A prosthetic thumb holds keys, cards and cups against the fingers. Design the soft end that touches them.

- It is fixed to a hard plastic thumb tip in two halves. Seen from the side, from the thumb's end joint with x toward the tip and z toward the back, the seat runs from (7.5, -3) to (15, -0.5). It then turns up toward (21, 10) with an 8 mm radius. At x = 7.5 the plastic steps down from the seat to its palm side at z = -7.4, with a 2 mm radius in the corner. It is 16.8 mm wide there, and the pad must run on flush.
- The tip's back has a flat like a nail, falling from (13.5, 3.4) to (27, 1.7). The pad must carry it on.
- Load: 40 N on the palm side, about 18 mm from the joint.
- The whole tip may reach 28 mm from the joint and be 19 mm wide.
- Exposed to skin grease, food and wiping.
- Yearly need: 1,000.

The thumb opposes several fingers at once, so its pad is broad and deep: up to 17 mm wide and about 9 mm thick where it presses. That much rubber lets a key or a cup's edge sink in instead of rocking on a hard surface. The plastic ends 17 mm from the joint, so the 40 N at 18 mm press on rubber alone. Over its section of about 125 mm² they make 0.3 MPa in shear: NBR bears that, but the pad's end bends back a little.

NBR is chosen for its resistance to grease and food. A split press mould forms it in one piece, and 1,000 a year would not repay a costlier tool.

The seat turns upward near the end, so the last 8.6 mm of the tip are rubber right through, and end 25.6 mm from the joint. Picking up a coin or pushing a button then happens on rubber, and a push along the thumb presses the pad against its seat instead of peeling it off. The large glued face spans both plastic halves. On the back the pad is cut flat, in line with the nail on the hard part.

The part in CadQuery (millimetres):

```python
"""Thumb pad."""

import math
import cadquery as cq

DRAFT = 1.5
THUMB_TIP = [(1.0, -6.4, 5.6, 7.8, 2.3), (7.0, -7.4, 5.3, 8.4, 2.3), (12.5, -7.4, 4.6, 8.5, 2.3), (18.0, -6.2, 3.9, 7.7, 2.2),
             (21.8, -4.8, 3.2, 6.1, 2.2), (24.2, -3.2, 2.3, 4.0, 2.1), (25.3, -1.7, 1.2, 2.1, 2.0), (25.6, -0.7, 0.3, 0.7, 2.0)]
THUMB_PAD = [(7.5, -12.0, 0), (30.0, -12.0, 0), (30.0, 10.0, 0), (21.0, 10.0, 0), (15.0, -0.5, 8.0), (7.5, -3.0, 2.0)]
THUMB_NAIL = [(9.8, 5.6, 0), (13.5, 3.4, 3.0), (27.0, 1.7, 0), (27.0, 9.0, 0), (9.8, 9.0, 0)]


def along_y(corners, y0, y1):
    """Extrudes a polygon of corners (x, z, radius)."""
    body = cq.Workplane("XZ", origin=(0, y1, 0)).polyline([(x, z) for x, z, _ in corners]).close().extrude(y1 - y0)
    for x, z, radius in corners:
        if radius:
            body = body.edges(cq.selectors.NearestToPointSelector((x, (y0 + y1) / 2, z))).fillet(radius)
    return body


def arch(a, b, up, fullness, spans=12):
    """Half a section from a to b that rises by the vector up. Fullness 2 is an ellipse."""
    a, b, up = cq.Vector(a), cq.Vector(b), cq.Vector(up)
    centre, half = (a + b) * 0.5, (a - b) * 0.5
    width, height = half.Length, up.Length
    inward = half.normalized() * (math.tan(math.radians(DRAFT)) * height)
    fine = []
    for k in range(121):
        c, s = math.cos(k * math.pi / 120), math.sin(k * math.pi / 120)
        power = 2 / fullness
        fine.append((math.copysign(abs(c) ** power, c), s ** power if 0 < k < 120 else 0))
    run = [0]
    for p, q in zip(fine, fine[1:]):
        run.append(run[-1] + math.hypot((q[0] - p[0]) * width, (q[1] - p[1]) * height))
    points = [a]
    for k in range(1, spans):
        distance = run[-1] * k / spans
        i = sum(r <= distance for r in run) - 1
        t = (distance - run[i]) / (run[i + 1] - run[i])
        wide, high = (p + (q - p) * t for p, q in zip(fine[i], fine[i + 1]))
        points.append(centre + (half - inward * high) * wide + up * high)
    ways = [(up * way - inward).normalized() * (run[-1] / spans) for way in (1, -1)]
    return cq.Edge.makeSpline([*points, b], tangents=ways, parameters=list(range(spans + 1)), scale=False)


def even(rows, count):
    """Rows at even steps, on curves that pass through the given ones without overshoot."""
    steps = [math.hypot(b[0] - a[0], max(abs(v - u) for u, v in zip(a[1:4], b[1:4]))) for a, b in zip(rows, rows[1:])]
    rates = [[(v - u) / h for u, v in zip(a, b)] for a, b, h in zip(rows, rows[1:], steps)]
    slopes = [rates[0], *([2 * p * q / (p + q) if p * q > 0 else 0 for p, q in zip(a, b)] for a, b in zip(rates, rates[1:])), rates[-1]]
    out = []
    for i in range(count):
        s, k = i * sum(steps) / (count - 1), 0
        while k < len(steps) - 1 and s > steps[k]:
            s, k = s - steps[k], k + 1
        t, h = s / steps[k], steps[k]
        out.append([(1 + 2 * t) * (1 - t) ** 2 * a + t * (1 - t) ** 2 * h * p + t * t * (3 - 2 * t) * b + t * t * (t - 1) * h * q
                    for a, b, p, q in zip(rows[k], rows[k + 1], slopes[k], slopes[k + 1])])
    return out


def digit_body(rows):
    """A finger or thumb along X through rows (x, z0, z1, half width, fullness)."""
    wires = []
    for x, z0, z1, half, fullness in even(rows, 26):
        a, b = (x, 0, z0), (x, 0, z1)
        wires.append(cq.Wire.assembleEdges([arch(a, b, (0, half, 0), fullness), arch(b, a, (0, -half, 0), fullness)]))
    return cq.Workplane(obj=cq.Solid.makeLoft(wires))


result = (
    digit_body(THUMB_TIP)
    .intersect(along_y(THUMB_PAD, -12, 12))
    .cut(along_y(THUMB_NAIL, -12, 12))
)
```
